Behind the motor of a robot's wrist joint, one piece closes the motor, holds the shaft's rear bearing and carries brake, encoder and board. Datum: the axis and the inner face, z = 0; 0° points to the wires.

- Housing: bore 68 mm; four M3 threads on 59 mm at 25°, 120°, 240° and 335°.
- Bearing 24 mm outside, 5 wide, from z = 0, with a wave washer behind it, 0.8 high, pushing 60 N.
- Windings stand 1.5 mm past z = 0, between 37.6 and 46.8 mm; keep 0.8 mm off. Motor leads leave at 220°.
- The brake turns from z = 7.5 up; its hub's nose, 17.8 mm across, reaches in to the bearing.
- On the outer face: M3 posts on 61 mm at 60°, 180°, 300°; M2.5 spacers on 60 mm at 42°, 198°, 318°; M2 pairs for solenoid (90°) and encoder (270°), 28.5 mm out, ±7.5 aside; a pin guide 13 × 4 mm, 19 mm out at 90°, on two M2 screws ±4.5 aside, which takes the brake's blow.
- A 2.7 mm wire bundle passes at 0°, 29 mm out or more.
- 1,500 a year.

The bearing seat must run true to the housing, so this is a turned disc with both diameters cut on one axis, then milled and drilled from the outer face. 6061 is light, takes threads and carries heat to the housing.

The outside is 67.96 mm, a slip fit. At 7 mm thick the plate ends 0.5 mm under the brake. The 24 mm seat is 5.8 mm deep, for bearing and washer, and ends in a lip with a 19.5 mm opening that takes the washer's 60 N.

A groove 2.5 mm deep, from 35.8 to 48.6 mm, clears the windings by at least 0.9 mm and leaves 4.5 mm of plate above. A 6 mm hole at 220° lets the leads out.

The housing screws sit in counterbores 3.5 mm deep, with 3.5 mm of metal under their heads. The pin guide is let into a pocket 1 mm deep with 0.1 mm play, so the pocket's wall takes the blow and not two M2 screws. A notch 14 mm wide, with rounded corners, passes the wires at the rim.

The model, in CadQuery:

```python
"""Small rear plate. The program counts z from the joint's own origin: the inner face, z = 0 in the brief, lies here at z = 20.5, and the outer face at 27.5. 0 degrees is +x."""

import math
import cadquery as cq

SLIP = 0.04  # off a spigot
LEAD_IN = 0.5
BREAK = 0.3
CLEARANCE = {3: 3.4}
COUNTERBORE = {3: 6}
HEEL_LAND = 3  # under the sealing band
SOLENOID_ANGLE, READER_ANGLE, LEAD_ANGLE = 90, 270, 220  # round the rear plate
MAGNET_OVERHANG = 2
GUIDE_POCKET, GUIDE_PLAY = 1, 0.1

edge = -44.5
post_circle = 61
thread = 3
wire_pocket, channel = (22, 29.5), (16, 28)
retainer = 4.5
roller = (35, 60, 10)
hub_collar = 1.5
spline_width = 6
cup_length = 18.5
lip, front_bearing, rear_bearing = 2, (25, 32, 4), (15, 24, 5)
preload_height = 0.8
stator, stack, stator_bore, stator_rim, end_winding = 50, 14, 35, 1.6, 4
plate, plate_thickness, plate_circle = 68, 7, 59
brake_thread, star = 2, 33
solenoid, reader = (10, 10, 10), (8, 10)
guide = (4, 13, 9)
spacer_thread, spacer_circle, spacer_angles = 2.5, 60, (42, 198, 318)

# The heights of the stack, from the output face up
roller_z = edge - HEEL_LAND + retainer
cup_z = roller_z + roller[2] + hub_collar
web_z = cup_z + cup_length + spline_width
web_top = web_z + lip + front_bearing[2]
stack_z = web_top + 1 + end_winding
winding_top = stack_z + stack + end_winding
plate_z = stack_z + stack + MAGNET_OVERHANG + 0.5
plate_top = plate_z + plate_thickness

winding = (stator_bore + 2.6, stator - 2 * stator_rim)
lead_radius = sum(winding) / 4
guide_x = star / 2 + 0.5 + guide[0] / 2


def evenly(count, first=0):
    return tuple(first + 360 * k / count for k in range(count))


def polar(radius, angle):
    return radius * math.cos(math.radians(angle)), radius * math.sin(math.radians(angle))


def circle(diameter, angles):
    return [polar(diameter / 2, a) for a in angles]


def pair(x, y, angle):
    """Two spots at x, y to either side, turned round the plate."""
    turn = math.degrees(math.atan2(y, x))
    return [polar(math.hypot(x, y), angle + a) for a in (turn, -turn)]


# The plate, with its bearing seat
seat = rear_bearing[1] / 2
outside = (plate - SLIP) / 2
bore = seat - 4.5 / 2
floor = plate_z + rear_bearing[2] + preload_height
body = (
    cq.Workplane("XZ")
    .polyline([
        (seat + LEAD_IN, plate_z),
        (outside - BREAK, plate_z),
        (outside, plate_z + BREAK),
        (outside, plate_top - LEAD_IN),
        (outside - LEAD_IN, plate_top),
        (bore, plate_top),
        (bore, floor),
        (seat, floor),
        (seat, plate_z + LEAD_IN),
    ])
    .close()
    .revolve(360, (0, 0), (0, 1))
)

# In the rear plate's underside: inner and outer diameter, depth.
inner, outer, depth = winding[0] - 1.8, winding[1] + 1.8, winding_top + 1 - plate_z
winding_groove = (
    cq.Workplane("XY", origin=(0, 0, plate_z))
    .circle(outer / 2)
    .circle(inner / 2)
    .extrude(depth)
)

# Where the four wires climb past the rear plate and the board: its inner x, width and corner radius.
x, width, corner = wire_pocket[1] - 2, channel[0] - 2, 3.5
wire_notch = (
    cq.Workplane("XY", origin=(x, 0, 0))
    .box(20, width, plate_top + 1, centered=(False, True, False))
    .edges("|Z")
    .fillet(corner)
)

ear_x = plate_circle / 2 - 1
solenoid_taps = pair(ear_x, solenoid[1] / 2 + brake_thread + 0.5, SOLENOID_ANGLE)
reader_taps = pair(ear_x, reader[1] / 2 + brake_thread + 0.5, READER_ANGLE)
guide_taps = pair(guide_x, (guide[1] - guide[0]) / 2, SOLENOID_ANGLE)

result = (
    body.cut(winding_groove)
    .cut(wire_notch)
    .copyWorkplane(cq.Workplane("XY", origin=(0, 0, plate_top)))
    # the guide's pocket
    .pushPoints([polar(guide_x, SOLENOID_ANGLE)])
    .slot2D(guide[1] + GUIDE_PLAY, guide[0] + GUIDE_PLAY)
    .cutBlind(-GUIDE_POCKET)
    # plate screws
    .pushPoints(circle(plate_circle, (25, 120, 240, 335)))
    .cboreHole(CLEARANCE[thread], COUNTERBORE[thread], thread + 0.5)
    # posts
    .pushPoints(circle(post_circle, evenly(3, 60)))
    .hole(3)
    # spacers
    .pushPoints(circle(spacer_circle, spacer_angles))
    .hole(spacer_thread)
    # guide, solenoid and reader
    .pushPoints(guide_taps + solenoid_taps + reader_taps)
    .hole(brake_thread)
    # motor leads
    .pushPoints([polar(lead_radius, LEAD_ANGLE)])
    .hole(2 * thread)
)
```
